One piece must close the end of a travelling cylinder, guide it on a fixed 35 mm rod and admit oil at 140 bar and 1 l/min; a pipe welder, which has to be light, takes two (800 a year). From the clamp face that it pushes against, a 50 H7 bore runs 46 mm into the clamp, behind a recess 55 mm wide and 4 mm deep; the other way, a 50 H8 barrel starts at 38 mm, the piston stops at 47 mm with a 39.5 mm retaining ring standing 2 mm ahead of it, and tie rods leave 72 mm clear round the axis. It houses a bush 35 × 39 × 30, a U-cup 35 × 43 × 6, a wiper 35 × 43 × 5/7 against mud and an O-ring 46 × 2.5, and takes a G1/4 adapter square to the rod at 19 mm.

Closing, guiding and feeding the cylinder all happen round the same rod, so I turn one piece from 6061-T6 and mill its port. It weighs about 0.34 kg; in steel it would be nearly 1 kg.

A 49.92 mm neck, 45.5 mm long, fills the clamp's bore and carries bush and wiper. The U-cup sits in the first 6.3 mm of the body, so oil pressure never reaches the neck, whose wall round the bush is only 5.5 mm.

The oil's thrust is 14·π/4·(50² − 35²) = 14 kN. The 66 mm body passes it to the clamp outside the recess, at 14,000/942 = 15 N/mm², and clears the tie rods.

From the port, oil runs along a 37.5 mm gallery. The gap round the rod is 142 mm², so 1 l/min flows at 0.12 m/s. The gallery's mouth widens to 42 mm for 2.5 mm. That clears the retaining ring and lets oil under a piston that rests on the spigot.

The model, in build123d:

```python
"""Front gland."""

from build123d import *

EDGE, CHAMFER = 0.5, 1  # broken edges, chamfered ends
SLIP = 0.04
SEAT_D = 50
BARREL_D = 60
BARREL_BORE = 50  # H8
GLAND_D, GLAND_L = 66, 38
NECK_L, SPIGOT_L, LAND_D = 45.5, 9, 35.4
NECK_D = SEAT_D - 2 * SLIP  # its bush swells it by 0.03
GALLERY_D, GALLERY_FROM = 37.5, 10  # the oil's way along the rod
GALLERY_MOUTH_D, GALLERY_MOUTH_L = 42, 2.5  # clears the retaining ring, and lets the oil under a seated piston
WIPER_D, WIPER_L, WIPER_LIP_D, WIPER_LIP_L = 43, 7, 40.5, 2  # ISO 6195 type A: a groove behind a lip
LINER_D = 39
LINER_L = 30
CUP_D = 43
CUP_GROOVE = 6.3
CORD_DEPTH = 2
CORD_GROOVE = 3.3
CORD_AT = 4.5
G14_D = 13.16
PORT_SEAT = 31.25
PORT_SPOT_D = 21
FRONT_PORTS = (0,)
OVER = Rot(X=180)


def half_section(*points):
    """Radius and height of a turned shape, to revolve about z."""
    with BuildSketch(Plane.XZ) as section:
        Polygon(*points, align=None)
    return section.sketch


def turned(*points):
    with BuildPart() as piece:
        revolve(half_section(*points), Axis.Z)
    return piece.part


def ring(bore, outside, length, start=0):
    with BuildPart() as piece:
        with BuildSketch(Plane.XY.offset(start)):
            Circle(outside / 2)
            Circle(bore / 2, mode=Mode.SUBTRACT)
        extrude(amount=length)
    return piece.part


def peg(d, start, end):
    return turned((0, start), (d / 2, start), (d / 2, end), (0, end))


def rims(piece, *places):
    """The round edges of a piece, each given by its diameter and height."""
    circles = piece.edges().filter_by(GeomType.CIRCLE)
    return [edge for edge in circles for d, z in places if abs(2 * edge.radius - d) + abs(edge.arc_center.Z - z) < 0.001]


ports = FRONT_PORTS

spigot, top, wiper_end = BARREL_BORE - SLIP, GLAND_L + SPIGOT_L, WIPER_L - NECK_L
with BuildPart() as body:
    add(peg(NECK_D, -NECK_L, 0))
    add(peg(GLAND_D, 0, GLAND_L))
    add(peg(spigot, GLAND_L, top))
    with Locations((0, 0, top)):
        CounterBoreHole(LAND_D / 2, GALLERY_D / 2, top - GALLERY_FROM)
        Hole(GALLERY_MOUTH_D / 2, GALLERY_MOUTH_L)
    with Locations(Pos(0, 0, -NECK_L) * OVER):
        CounterBoreHole(LINER_D / 2, WIPER_LIP_D / 2, WIPER_L, WIPER_L + LINER_L)
    add(peg(WIPER_D, WIPER_LIP_L - NECK_L, wiper_end), mode=Mode.SUBTRACT)
    chamfer(rims(body, (GLAND_D, GLAND_L)), CHAMFER)
    chamfer(rims(body, (GLAND_D, 0), (spigot, top), (NECK_D, -NECK_L), (LINER_D, wiper_end)), EDGE)
    add(peg(CUP_D, 0, CUP_GROOVE), mode=Mode.SUBTRACT)
    add(ring(BARREL_BORE - 2 * CORD_DEPTH, BARREL_D, CORD_GROOVE, GLAND_L + CORD_AT - CORD_GROOVE / 2), mode=Mode.SUBTRACT)
    with Locations(*[Pos(0, 0, GLAND_L / 2) * Rot(Z=angle) * Rot(Y=90) for angle in ports]):
        add(peg(G14_D, 0, GLAND_D), mode=Mode.SUBTRACT)  # ISO 1179-1 G1/4 port
        add(peg(PORT_SPOT_D, PORT_SEAT, GLAND_D), mode=Mode.SUBTRACT)

result = body.part
```
